- 60,000 a year, for the over-centre mechanism of a hand-operated switch.
- Job: carry the fixed end of a compression spring and rock with it, about 15 degrees each way.
- Datum: the rocking axis.
- Bearings: two frame walls 15.6 mm apart. One has a slot 5 mm wide and 2.6 deep, the other a 5.05 mm bore through 2 mm.
- Spring: 15.2 mm outside, 9.8 inside, ground end. It presses square to the axis on a face 2.5 mm from it, with up to 490 N.
- Guide: a flat steel strip, 7.6 x 2 mm, wide side square to the rocking axis. It slides 4.6 mm through the middle of the seat.
- During assembly the compressed spring is held by a 1.9 mm wire through the seat and a 2 mm hole in the strip. The wire must come out along the rocking axis once the frames are closed.

A plate with a slot and two round trunnions is costly to machine at this volume, but a small zinc die casting gives it in one shot. The die draws along the slot and parts through the trunnions.

The plate is 15.2 mm square, which backs the whole end of the spring and leaves 0.2 mm to each wall. It is 5 mm thick. The slot, 8 x 2.2 mm at its narrowest, takes much of the middle section, and what remains sees about 40 MPa in bending at 490 N. The slot opens by 2 degrees towards both faces for the draw.

The trunnions are 4.8 mm across and 2.6 mm long. Each carries 245 N, about 33 MPa at the root.

A 2 mm hole is drilled along the rocking axis, through both trunnions and across the slot. The 1.9 mm wire has 0.1 mm of play in it and in the strip's hole, where a 2 mm wire would bind. It locks the strip, and can be drawn out through the bored wall when the mechanism is closed.

The model, in FreeCAD:

```python
"""Spring seat. Rocks on its trunnions while the guide slides through it."""

import math

import FreeCAD as App
import Part
from FreeCAD import Vector

PLAY = 0.2
GUIDE_T = 2
GUIDE_W = 7.6
KEEPER_D = 2
SEAT_W = 15.2
SEAT_T = 5
TRUNNION_D = 4.8
TRUNNION_L = 2.6


def rect(x, y, z, r=0):
    """A rectangle across the X axis, from -y to y and -z to z, with corners of radius r."""
    if not r:
        return Part.makePolygon([Vector(x, y, z), Vector(x, -y, z), Vector(x, -y, -z),
                                 Vector(x, y, -z), Vector(x, y, z)])
    arcs = []
    for i, (sy, sz) in enumerate([(1, 1), (-1, 1), (-1, -1), (1, -1)]):
        points = []
        for angle in (90 * i, 90 * i + 45, 90 * i + 90):
            a = math.radians(angle)
            points.append(Vector(x, sy * (y - r) + r * math.cos(a), sz * (z - r) + r * math.sin(a)))
        arcs.append(points)
    edges = []
    for i, (start, middle, end) in enumerate(arcs):
        edges.append(Part.Arc(start, middle, end).toShape())
        edges.append(Part.LineSegment(end, arcs[(i + 1) % 4][0]).toShape())
    return Part.Wire(edges)


def pad(y, z, r, end, draft):
    """A rectangle extruded along X from 0 to end, narrowing by the draft."""
    inset = abs(end) * math.tan(math.radians(draft))
    far = rect(end, y - inset, z - inset, r - inset if r else 0)
    return Part.makeLoft([rect(0, y, z, r), far], True, True)


drilled = True

length = SEAT_W + 2 * TRUNNION_L
trunnion = Part.makeCylinder(TRUNNION_D / 2, length, Vector(0, 0, -length / 2))
trunnion = trunnion.makeChamfer(0.4, [e for e in trunnion.Edges if isinstance(e.Curve, Part.Circle)])

halves = [pad(SEAT_W / 2, SEAT_W / 2, 2, way * SEAT_T / 2, 2) for way in (1, -1)]
seat = halves[0].fuse(halves[1]).removeSplitter()
seat = seat.fuse(trunnion).removeSplitter()

for way in (1, -1):
    seat = seat.cut(pad(GUIDE_W / 2 + PLAY, GUIDE_T / 2 + 0.1, 0, way * SEAT_T, -2))
if drilled:
    seat = seat.cut(Part.makeCylinder(KEEPER_D / 2, length + 2, Vector(0, 0, -length / 2 - 1)))

result = seat.removeSplitter()
Part.show(result)
```
